- This ring grips a drum when locked, and its arm then lets a fine screw turn the drum.
- Datum: the drum's axis and the ring's middle plane.
- Drum: steel, 35.95 mm in diameter, with at least 7.2 mm between the shoulders beside it.
- Fine screw and spring plunger: they press on opposite sides of the arm, 54 mm from the axis, on faces 9 mm apart. The screw's nose is hollow, 9.9 mm outside and 7.5 mm inside, and takes in the cam's end; the plunger is 7.95 mm across.
- Cam: 4.97 mm in diameter, on the line of the fine screw. It turns a quarter turn, and a 1.5 mm pin in it must stop 45° to each side of the arm's outward direction.
- The cam drives two pins, 5.17 x 12 mm, and between them a spring 6 mm wide and 9.6 mm long, radially onto the drum with 72 N. A spigot on each pin, 3.4 mm across and 1.5 mm long, holds the spring.
- Locked, it must hold 0.45 N m; open, it may drag by 0.1 N m at most.
- 6,000 a year.

Radial pressure alone would hold little: 72 N on the drum and 72 N opposite, at a friction of 0.15, give 0.39 N m. So the bore is relieved opposite the arm, by a 35.2 mm circle set 1.5 mm off centre. The drum then wedges on two lands 144° apart, and the grip rises to 0.83 N m.

The cam is journalled in the arm itself, so its force closes inside the ring and doesn't push the drum aside. The 5.2 mm pin bore crosses the cam's bore and leaves it two cheeks 1.9 mm wide, loaded to about 4 MPa. A 2 mm slot in the arm's end stops the cam's pin.

The spring is wider than the pins, so it drops in through a 14.5 x 6.6 mm window.

At 7 mm thick the ring has at least 0.1 mm to spare at each shoulder, but only 0.9 mm of wall over the pin bore. Brass runs well on steel, and casting gives ring and arm in one.

CAD program (build123d, mm):

```python
"""Clamp ring."""

from functools import cache
from math import degrees, radians, sin, sqrt, tan
from typing import NamedTuple
from build123d import *

ARM, DRUM_D, RING_T, ARM_W = 54, 36, 7, 9
CAM_D = 5
STOP_PIN_D = 1.5
CLAMP_PIN_D = 5.2
RELIEF_D = 35.2
RELIEF_OFF = 1.5
CLAMP_WINDOW = (27.5, 42, -3.3, 3.3)
CLAMP_WINDOW_R = 1.5


def level(z):
    return Plane.XY.offset(z)


def slope(length, angle):
    return length * tan(radians(angle))


def path(corners):
    """Lines (a, b) and arcs (a, middle, b) round corners (u, v), (u, v, radius) or (u, v, -chamfer)."""
    points, eased = [Vector(*c[:2]) for c in corners], []
    for k, (p, corner) in enumerate(zip(points, corners)):
        size = corner[2] if len(corner) > 2 else 0
        a, b = (points[k - 1] - p).normalized(), (points[(k + 1) % len(points)] - p).normalized()
        half = radians(a.get_angle(b)) / 2
        if size > 0:
            eased.append((p + a * (size / tan(half)), p + (a + b).normalized() * (size / sin(half) - size), p + b * (size / tan(half))))
        else:
            eased.append((p - a * size, p - b * size))
    runs = [run for here, then in zip(eased, eased[1:] + eased[:1]) for run in (here, (here[-1], then[0]))]
    return [run for run in runs if (run[-1] - run[0]).length > 1e-6]


def outline(corners, plane=Plane.XY):
    edges = [Edge.make_line(*run) if len(run) == 2 else Edge.make_three_point_arc(*run) for run in path(corners)]
    return plane * Face(Wire(edges))


def frame(u0, u1, v0, v1, r, plane=Plane.XY, inset=0):
    u0, u1, v0, v1 = u0 + inset, u1 - inset, v0 + inset, v1 - inset
    return outline([(u, v, r and max(r - inset, 0.3)) for u, v in ((u0, v0), (u1, v0), (u1, v1), (u0, v1))], plane)


def section(profile):
    """The half section (r, z) of a round piece."""
    return outline(profile, Plane.XZ)


def tapered(first, last):
    """The drafted solid between two like outlines; its flanks are true planes and cones wherever they can be."""
    flanks = []
    for a, b in zip(first.edges(), last.edges()):
        normal = first.normal_at()
        if a.geom_type == GeomType.LINE and ((a @ 1 - a @ 0).normalized() - (b @ 1 - b @ 0).normalized()).length < 1e-9:
            flanks.append(Face(Wire.make_polygon([a @ 0, a @ 1, b @ 1, b @ 0])))
        elif a.geom_type == GeomType.CIRCLE and (b.arc_center - a.arc_center).cross(normal).length < 1e-7 and (a % 0 - b % 0).length < 1e-9:
            flanks.append(Face.revolve(Edge.make_line(a @ 0, b @ 0), degrees(a.length / a.radius), Axis(a.arc_center, (a @ 0 - a.arc_center).cross(a % 0))))
        else:
            flanks.append(Face.make_surface_from_curves(a, b))
    return Solid(Shell([first, last, *flanks]))


def post(at, way, d, length, draft=1.0):
    """A boss or cored hole, d across at its tip, that widens along way."""
    plane = Plane(at, z_dir=way)
    return Solid.make_cone(d / 2, d / 2 + slope(length, draft), length, plane) if draft else Solid.make_cylinder(d / 2, length, plane)


class Drilled(NamedTuple):
    """A machined hole. With a pitch it is tapped to depth and drilled to core. head: counterbore (d, depth); sink: countersink."""
    at: tuple
    way: tuple
    d: float
    depth: float
    pitch: float = 0
    core: float = 0
    head: tuple = ()
    sink: float = 0
    reamed: bool = False


def drill(holes):
    cutters = []
    for h in holes:
        r = h.d / 2
        mouth = [(h.head[0] / 2, 0), (h.head[0] / 2, h.head[1]), (r, h.head[1])] if h.head else [(h.sink / 2, 0), (r, h.sink / 2 - r)] if h.sink else [(r, 0)]
        core = [(r - h.pitch / 2, h.depth), (r - h.pitch / 2, h.core)] if h.core else []
        profile = [(0, -0.5), (mouth[0][0], -0.5), *mouth[not h.sink:], (r, h.depth), *core, (0, h.core or h.depth)]
        cutters.append(Plane(h.at, z_dir=h.way) * Solid.revolve(section(profile), 360, Axis.Z))
    add(cutters, mode=Mode.SUBTRACT)


DOWN = (0, 0, -1)
LEFT = (-1, 0, 0)
NEAR = (0, -1, 0)
ARM_END = ARM + 4.5
CLAMP_RING_HOLES = [Drilled((ARM_END, 0, 0), LEFT, CLAMP_PIN_D, ARM_END - DRUM_D / 2 + 1, reamed=True), Drilled((ARM, ARM_W / 2, 0), NEAR, CAM_D, ARM_W, reamed=True)]
STOP_SLOT_W = 2
STOP_SLOT_X = round(ARM + CLAMP_PIN_D / 2 - STOP_PIN_D / sqrt(2), 2)  # the stop pin meets the slot's end at 45 degrees each way
ARM_PAD = ARM - 8  # the arm's flanks are milled from here on


@cache
def clamp_ring_casting(stock=1):
    half, draft = RING_T / 2 + stock, slope(RING_T, 2)
    arm = lambda z, inset: outline([(20, -7 + inset), (ARM_PAD - 2, -ARM_W / 2 - 1.2 + inset), (ARM_END + 1.2 - inset, -ARM_W / 2 - 1.2 + inset),
                                    (ARM_END + 1.2 - inset, ARM_W / 2 + 1.2 - inset), (ARM_PAD - 2, ARM_W / 2 + 1.2 - inset), (20, 7 - inset)], level(z))
    with BuildPart() as casting:
        add(tapered(arm(-half, 0), arm(half, draft)))
        add(post((0, 0, half), DOWN, 48, 2 * half, 2))
        add(post((0, 0, half), DOWN, DRUM_D - 2 * stock - 0.8, 2 * half, 3), mode=Mode.SUBTRACT)
    return casting.part


with BuildPart() as clamp:
    add(clamp_ring_casting())
    Box(3 * ARM, ARM, RING_T, mode=Mode.INTERSECT)
    Cylinder(DRUM_D / 2, RING_T, mode=Mode.SUBTRACT)
    with Locations((-RELIEF_OFF, 0)):
        Cylinder(RELIEF_D / 2, RING_T, mode=Mode.SUBTRACT)
    extrude(frame(ARM_PAD - 3, ARM_END + 5, ARM_W / 2, ARM_W / 2 + 6.2, 3), RING_T, both=True, mode=Mode.SUBTRACT)
    extrude(frame(ARM_PAD - 3, ARM_END + 5, -ARM_W / 2 - 6.2, -ARM_W / 2, 3), RING_T, both=True, mode=Mode.SUBTRACT)
    extrude(frame(ARM_END, ARM_END + 5, -ARM_W, ARM_W, 0), RING_T, both=True, mode=Mode.SUBTRACT)
    extrude(frame(STOP_SLOT_X, ARM_END + 5, -STOP_SLOT_W / 2, STOP_SLOT_W / 2, STOP_SLOT_W / 2), RING_T, both=True, mode=Mode.SUBTRACT)
    extrude(frame(*CLAMP_WINDOW, CLAMP_WINDOW_R), RING_T, both=True, mode=Mode.SUBTRACT)
    drill(CLAMP_RING_HOLES)

result = clamp.part
```
